A toy excavator's cab has an amber warning light on top of each front pillar. Design that light.

- It sits on the end of a cross axle that leans back 16° with the pillar, 4.7 mm over the tips with 1.8 mm arms. Measured along its own length, the axle stands 7.9 mm above the level where the light's underside rests, and its last half millimetre is tapered.
- A child pushes it on and pulls it off by hand, many times, without glue.
- It is among the most exposed pieces on the model and gets knocked when the model is lifted or falls over.
- It should read as a round lamp from every side.
- Indoor use.
- 40,000 a year.

The light has to grip a plain axle and survive knocks, so I mould it in one piece from amber polycarbonate, which is tougher than ABS.

The outside is a round post, 7.0 mm across at the foot and 6.8 mm at the shoulder, under a dome of 3.4 mm radius. Total height is 10 mm. The taper lets it leave a mould parted at its underside.

The cross socket is 8 mm deep, so the 7.9 mm axle does not bottom before the light seats. It narrows from 4.79 mm at the mouth to 4.62 mm at the end. The axle therefore starts freely and is gripped only over about the last 3 mm, which keeps the push within a child's strength. About 1.1 mm of wall remains outside the arm tips at the mouth.

The part in CadQuery (millimetres):

```python
"""Beacon."""

from math import radians, sqrt, tan
import cadquery as cq

M = 8
GRIP_D, GRIP_ARM = 4.62, 1.82  # a cross hole at its tightest
DRAFT = 0.6


def lean(depth):
    return depth * tan(radians(DRAFT))


def cross(d, arm, z):
    r, a = d / 2, arm / 2
    e = sqrt(r**2 - a**2)
    return (
        cq.Workplane("XY", origin=(0, 0, z))
        .moveTo(e, -a)
        .threePointArc((r, 0), (e, a))
        .lineTo(a, a)
        .lineTo(a, e)
        .threePointArc((0, r), (-a, e))
        .lineTo(-a, a)
        .lineTo(-e, a)
        .threePointArc((-r, 0), (-e, -a))
        .lineTo(-a, -a)
        .lineTo(-a, -e)
        .threePointArc((0, -r), (a, -e))
        .lineTo(a, -a)
        .close()
        .val()
    )


def socket(depth=M, tight=M):
    """A cross hole from z = 0 up to depth, which has narrowed to its gripping size at the depth tight."""
    sections = [
        cross(GRIP_D + 2 * lean(tight - z), GRIP_ARM + 2 * lean(tight - z), z)
        for z in (0, depth)
    ]
    return cq.Workplane(obj=cq.Solid.makeLoft(sections, True))


def make_beacon():
    """A solid dome over a socket, along z from the socket's mouth."""
    return (
        cq.Workplane("XZ")
        .moveTo(0, 10)
        .lineTo(0, 0)
        .lineTo(3.5, 0)
        .lineTo(3.4, 6.6)
        .threePointArc((3.4 * sqrt(0.5), 6.6 + 3.4 * sqrt(0.5)), (0, 10))
        .close()
        .revolve(360, (0, 0), (0, 1))
        .cut(socket())
    )


result = make_beacon()
```
